An air-cooled condenser has to shed 1.8 kW while its refrigerant stays 22 K above the room. A fan draws 425 m³/h through it. Design the surface that passes the heat from tubes to air: 24 copper tubes, 7.94 in diameter when threaded in and 8.28 once expanded, lie in three upright rows of eight. Within a row they are 25.4 apart; the rows are 22 apart, and the middle one is half a pitch higher. The space is 225 along the tubes, 70 in the air's direction and 210 high. Air arrives through a foam dust filter. 1,500 condensers a year.

The air warms by 12.6 K on its way, so the mean difference is 14.8 K and the surface must pass 122 W/K. Plain plates across all the tubes give that area cheaply.

I use 137 plates, 66 x 204, of 0.15 aluminium 1050, at a pitch of 1.6: 3.3 m² on both sides. Each square metre then has to pass 37 W/K, reasonable for air at 2.7 m/s but still to be tested. A 2.5 pitch would leave 2.1 m² and ask for 57. The gaps of 1.45 rely on the dust filter.

A progressive die stamps the outline and 24 holes of 8.2 with drawn collars. The tubes slide in with 0.26 of play, and expansion to 8.28 makes them tight. The collars are as high as the pitch, so they space the plates and give the tube a metal sleeve along the whole stack, 217.75 long. The last plate gets plain holes of 8.2, punched separately: its collars would stand out by 1.45 and make the stack 219.2.

The part in build123d (millimetres):

```python
"""Fin pack. Stacked along z, from the first plate on; the air flows toward -x, and y is up.
x and y are counted from the rear and the underside of the machine around it, so the origin lies off the part."""

from math import radians, sin
from build123d import *

CUT = Mode.SUBTRACT
ON_FLOOR = (Align.CENTER, Align.CENTER, Align.MIN)
FIN = 0.15
FIN_PITCH = 1.6
FIN_COUNT = 137
FIN_PACK = (FIN_COUNT - 1) * FIN_PITCH + FIN
TUBE_PITCH = 25.4
FIN_HOLE = 8.2
ROW_PITCH = TUBE_PITCH * sin(radians(60))
ROWS = [[(487 + ROW_PITCH * row, 22 + TUBE_PITCH * (i + row % 2 / 2)) for i in range(8)] for row in range(3)]  # x and y, from the row that the air meets last
TIERS = [[ROWS[0][i + 1], ROWS[0][i], ROWS[1][i], ROWS[1][i + 1], ROWS[2][i + 1], ROWS[2][i]] for i in (6, 4, 2, 0)]
TUBES = [tier[k] for n, tier in enumerate(TIERS) for k in ((4, 5, 2, 3, 0, 1) if n % 2 else range(6))]  # as the refrigerant meets them
FIN_CORNERS = (476, 15), (542, 219)

(y0, z0), (y1, z1) = FIN_CORNERS
with BuildPart() as part:
    with BuildSketch(*[Plane.XY.offset(i * FIN_PITCH) for i in range(FIN_COUNT)]):
        Polygon((y0, z0), (y1, z0), (y1, z1), (y0, z1), align=None)
    extrude(amount=FIN)
    with Locations(*TUBES):
        Cylinder(FIN_HOLE / 2 + FIN, FIN_PACK, align=ON_FLOOR)
        Cylinder(FIN_HOLE / 2, FIN_PACK, align=ON_FLOOR, mode=CUT)

result = part.part
```
